- Two of these, one on each side, join the lower and upper arms of a desk lamp at its elbow.
- Datum: the lower arm's front pivot; x forward, z up.
- M4 pivots at (0, 0), (−23.7, 19.9), (11.5, 8) and (19.7, 41.0). Washers 9 mm across rub on the inner face at each, pressed with about 150 N, or by a hand knob at (−23.7, 19.9).
- In the plate on the far side, the pivot at (−23.7, 19.9) is a stud with a 4.2 mm knurl, pressed in.
- A spring stud with a 3 mm tail is riveted on the outer face at (11.5, 46). The spring pulls with up to 31 N, 12 mm outside that face.
- In-plane load on a pivot: up to 260 N.
- The lower arm lifts the plate, so it should be light. White, indoors.
- 200,000 a year.

All five points can lie in one plane, so the plate stays flat. A flat plate has no hand, and one press tool serves both sides of the lamp.

DC01 sheet of 1.5 mm is enough. A pivot bears 260 / (1.5 × 4) = 43 MPa. The spring bends the ear with 31 × 12.75 = 395 N mm, which is 105 MPa even if only a 10 mm width takes it.

The pivot holes are 4.1 mm: free for an M4 shank, tight for the 4.2 mm knurl. Round each, the outline keeps a radius of 5.5 mm, 1 mm more than the washer. The spring stud's hole is 3.3 mm, for the tail to swell into, in an ear of 5 mm radius.

A four-sided window takes out about 350 mm², or 4 g a plate. Its edge stays at least 7.9 mm from any hole's centre, so every washer has its whole face to rub on. The plates are powder coated with the four pivot holes plugged: a coat of 0.06 mm on the wall would leave 4.1 − 2 × 0.06 = 3.98 mm, too tight for the shank.

The model, in CadQuery:

```python
"""Elbow plate, the same on both sides. Drawn lying flat: Y here is the brief's z, and Z runs through the sheet."""

import math
import cadquery as cq

LOWER_LINK, LOWER_LINK_ANGLE = 31, 140  # from the front bar's pivots to the rear bar's
UPPER_LINK, UPPER_LINK_ANGLE = 34, 76  # from the bottom bar's pivots to the top bar's
ELBOW_STEP = cq.Vector(11.5, 8)  # from the front bar's pivot to the bottom bar's; their ends pass each other
PIVOT_HOLE = 4.1
PLATE = 1.5
EYE = 5.5
RIVET_PLAY = 0.3  # room round a rivet's tail, which swells to fill it
ELBOW_EAR = cq.Vector(0, 38)
EAR_R = 5
STUD_TAIL = 3


def polar(length, angle):
    return cq.Vector(length * math.cos(math.radians(angle)), length * math.sin(math.radians(angle)))


TO_REAR, TO_TOP = polar(LOWER_LINK, LOWER_LINK_ANGLE), polar(UPPER_LINK, UPPER_LINK_ANGLE)


def corners(circles):
    """Corners (x, y, radius) of the outline that runs anticlockwise round circles (centre, radius; negative if hollow)."""
    normals = []
    for (a, ra), (b, rb) in zip(circles, circles[1:] + circles[:1]):
        run = b - a
        normals.append(polar(1, math.degrees(math.atan2(run.y, run.x) - math.acos((ra - rb) / run.Length))))
    points = [(c + (m + n) * (r / (1 + m.dot(n))), abs(r)) for (c, r), m, n in zip(circles, normals[-1:] + normals, normals)]
    return [(p.x, p.y, r) for p, r in points]


def rounded(points):
    """A plate from corners (x, y, radius)."""
    body = cq.Workplane("XY").polyline([p[:2] for p in points]).close().extrude(PLATE)
    for x, y, r in points:
        if r:
            body = body.edges(cq.selectors.NearestToPointSelector((x, y, PLATE / 2))).fillet(r)
    return body


ELBOW_PIVOTS = [cq.Vector(), ELBOW_STEP, ELBOW_STEP + TO_TOP, TO_REAR]
ELBOW_WINDOW = [(-14, 19.5, 2), (-1, 8.5, 2), (9, 16, 2), (12, 37, 2)]
ELBOW_OUTLINE = corners([*[(p, EYE) for p in ELBOW_PIVOTS[:3]], (ELBOW_STEP + ELBOW_EAR, EAR_R), (TO_REAR, EYE)])
ELBOW_HOLES = [*[(p, PIVOT_HOLE) for p in ELBOW_PIVOTS], (ELBOW_STEP + ELBOW_EAR, STUD_TAIL + RIVET_PLAY)]

plate = rounded(ELBOW_OUTLINE).cut(rounded(ELBOW_WINDOW))
for centre, d in ELBOW_HOLES:
    plate = plate.cut(cq.Workplane("XY").moveTo(centre.x, centre.y).circle(d / 2).extrude(PLATE))

result = plate
```
